Heights are above the floor.
- An upright in a welding screen that turns with a positioner. It joins the screen's middle to a side wing and ties both to the machine's arm.
- Top: welded under a 30 x 30 mm tube at 1,300 mm. Bottom: level with the wing's lower edge at 410 mm.
- A 30 mm sill tube meets its inner side at 780 mm, and the wing's bottom tube its outer side at 425 mm. Sheets of 1.5 mm lap onto one face.
- The arm's side is 15 mm from the post. It has M6 threads at 480 and 720 mm, with 15 mm spacers between. The screws can only be driven from the wing's side.
- The wing weighs 7 kg, with its centre 240 mm out. When the machine hits its end stop, it pulls with about 180 N square to the screen.
- Spatter, arc light. 120 a year.

The wing hangs off one side of this post, so a jolt twists it: 180 N x 0.24 m = 43 N m. A closed tube resists that best. In 30 x 30 x 2 mm hollow section the shear is 43,000 / (2 x 28² x 2) = 14 MPa. The section also matches the tubes that it is welded to, so sheets lie flat across the joints.

It is sawn to 890 mm, from the wing's lower edge to the underside of the top tube.

The two screws to the arm sit inside the tube. The wall next to the arm has 6.6 mm holes, 70 and 310 mm from the lower end. The opposite wall has 12 mm holes, which let the 10 mm screw head and its key through. The heads then bear on a single wall and can't crush the tube. All four holes are drilled in a jig before welding.

The part in build123d (millimetres):

```python
"""Inner post. z = 0 is the middle of its length, 855 mm above the floor; the arm is on the -x side."""

from build123d import *

CLEAR = {4: 4.5, 5: 5.5, 6: 6.6, 8: 9, 10: 11, 12: 13.5, 16: 17.5}  # clearance holes, ISO 273
EDGE_BREAK = 0.25  # on the cut edges of pieces too large to tumble, dressed by hand with a flap disc
SCREEN_Z = (410, 1330)
TUBE = (30, 30, 2)
STAY_Z = (480, 720)
STAY_ACCESS = 12
CUT = Mode.SUBTRACT
ON = (Align.CENTER, Align.CENTER, Align.MIN)


def span(size, middle=0):
    return middle - size / 2, middle + size / 2


def rounds(spots, d, z, plane=Plane.XY, mode=Mode.ADD):
    """Cylinders square to a plane, between two heights above it."""
    with Locations(*[plane.location * Pos(x, y, min(z)) for x, y in spots]):
        Cylinder(d / 2, abs(z[1] - z[0]), align=ON, mode=mode)


def holes(spots, d, z, plane=Plane.XY):
    rounds(spots, d, z, plane, CUT)


def slab(x, y, z, radius, plane=Plane.XY, mode=Mode.ADD):
    """A plate or window with round corners."""
    with BuildSketch(plane.offset(min(z))) as shape:
        with Locations((sum(x) / 2, sum(y) / 2)):
            RectangleRounded(x[1] - x[0], y[1] - y[0], radius)
    extrude(shape.sketch, abs(z[1] - z[0]), mode=mode)


def break_edges(piece):
    """Chamfers every square edge that the piece has so far."""
    normals = {}
    for face in piece.faces():
        for edge in face.edges():
            normals.setdefault(edge, []).append(face.normal_at(edge @ 0.5))
    chamfer([edge for edge, sides in normals.items() if sides[0].dot(sides[-1]) < 0.5], EDGE_BREAK)


def box_tube(section, length):
    """Cold-formed hollow section, EN 10219, along z about the origin."""
    w, h, wall = section
    slab(span(w), span(h), span(length), 2 * wall)
    slab(span(w - 2 * wall), span(h - 2 * wall), span(length), wall, mode=CUT)


POST_LENGTH = SCREEN_Z[1] - TUBE[1] - SCREEN_Z[0]
POST_MID = SCREEN_Z[0] + POST_LENGTH / 2
STAY_HOLES = [(0, z - POST_MID) for z in STAY_Z]

with BuildPart() as post:
    box_tube(TUBE, POST_LENGTH)
    break_edges(post)
    holes(STAY_HOLES, CLEAR[6], (-TUBE[0] / 2, 0), Plane.YZ)
    holes(STAY_HOLES, STAY_ACCESS, (0, TUBE[0] / 2), Plane.YZ)

result = post.part
```
